Each socket has three of these cable clamps, 45,000 a year, and each one joins a supply cable to a copper bar at 320 A.

The clamp sits on the bar's front face over an M10 stud, the datum. On top go a washer of 23 mm diameter and a 16 mm nut, tightened with a socket wrench. The bar is 5 mm thick, and its lower edge is 19 mm below the stud. In one position the bar lies directly on a steel wall.

Cables come straight up from below. The clamp takes one, from 4 AWG (5.9 mm) to 600 kcmil (22.7 mm), copper or aluminium, or two of 250 kcmil (14.6 mm) side by side. A wire screw, M24 x 1.5, presses from the front. Tightening it tries to twist the clamp round the stud, which must not happen.

Tin-plated 6061-T6 suits both copper and aluminium cable. The shape is constant across its width, so I extrude the section, saw it at 36 mm, then drill and tap it.

A tang 8 mm thick lies on the bar, with a 10.5 mm hole for the stud. The body starts 20 mm below the stud, which leaves room for the washer and a socket. Beside the hole the tang has 204 mm², so only 1.6 A/mm².

The main bore is 24 mm. Two 15 mm bores, 7.6 mm to each side, form seats for the paired cables and still leave 2.9 mm of outer wall. The body is 44.5 mm high, so there are 12 mm of thread in front of the bore.

Against twisting, a 3 mm rib under the clamp lies 0.5 mm from the bar's lower edge. It meets the edge after about 1.6 degrees. With a 5 mm bar, it stays 2 mm off the wall.

The part in build123d (millimetres):

```python
"""Single lug."""

from build123d import *

BUS_W = 38
LUG_HOLE = 10.5  # lug M10
TAP_RUN = 1.5  # pitches of plain hole under a thread
SINGLE = dict(width=36, tang=8, top=19, body=(-20, -53), height=44.5, ports=[0], port_d=24, port_z=20.5, screw=24, pitch=1.5, tapped=22)  # to 600 kcmil
DOUBLE = dict(width=51, tang=7, top=15.5, body=(-18.5, -40.5), height=33, ports=[-13, 13], port_d=18, port_z=14.5, screw=16, pitch=1.5, tapped=17)  # to 350 kcmil
LUG_RIB, LUG_RIB_Y = 3, -BUS_W / 2 - 0.5  # under the single lug; it lies along the bar's edge against the wrench
LOBE_D = 15
LOBE_X = 7.6
SINGLE_HOLES = [(0, 0, LUG_HOLE), (0, SINGLE["top"] - 2, 5.5)], [(-LOBE_X, LOBE_D, 34), (LOBE_X, LOBE_D, 34), (0, SINGLE["port_d"], 73)]


def outline(points, radius=0):
    """A polygon with rounded corners."""
    with BuildSketch(mode=Mode.PRIVATE) as face:
        Polygon(*points, align=None)
        if radius:
            fillet(face.vertices(), radius)
    return face.sketch


def pad(face, axis, start, end, mode=Mode.ADD, taper=0):
    """Arguments to extrude a face along an axis; it is drawn in y-z, x-z or x-y."""
    plane, sign = {"x": (Plane.YZ, 1), "y": (Plane.XZ, -1), "z": (Plane.XY, 1)}[axis]
    return dict(to_extrude=plane.offset(sign * start) * face, amount=sign * (end - start), mode=mode, taper=taper)


def drilling(d, depth):
    """The shape of a drilled hole, with the drill's point."""
    with BuildPart(mode=Mode.PRIVATE) as hole:
        revolve(Plane.XZ * outline([(0, 0), (0, -depth - 0.3 * d), (d / 2, -depth), (d / 2, 0)]))
    return hole.part


def lug_section(size):
    """The extruded section; the double lug has a lip along its top, the single lug one along the end of its tang."""
    (near, far), top, tang, height = size["body"], size["top"], size["tang"], size["height"]
    shoulder = [(near, height - 3), (near + 2, height - 3), (near + 2, height)] if size is DOUBLE else [(near, height)]
    toe = [(top, tang + 1.6), (top - 2.5, tang + 1.6), (top - 4, tang)] if size is SINGLE else [(top, tang)]
    rib = [(LUG_RIB_Y - LUG_RIB, 0), (LUG_RIB_Y - LUG_RIB, -LUG_RIB), (LUG_RIB_Y, -LUG_RIB), (LUG_RIB_Y, 0)] if size is SINGLE else []
    return outline([(far, 0), *rib, (top, 0), *toe, (near, tang), *shoulder, (far, height)], 0.6)


def lug(size, holes, bores):
    with BuildPart() as body:
        extrude(**pad(lug_section(size), "x", -size["width"] / 2, size["width"] / 2))
        for x, y, d in holes:
            with Locations((x, y)):
                Hole(d / 2)
        for x, d, depth in bores:
            with Locations(Plane.XZ.offset(-size["body"][1]) * Pos(x, size["port_z"])):
                add(drilling(d, depth), mode=Mode.SUBTRACT)
        with Locations(*[(x, sum(size["body"]) / 2, size["height"]) for x in size["ports"]]):
            add(drilling(size["screw"] - size["pitch"], size["tapped"] + TAP_RUN * size["pitch"]), mode=Mode.SUBTRACT)
            Hole(size["screw"] / 2, size["tapped"])
    return body.part


result = lug(SINGLE, *SINGLE_HOLES)
```
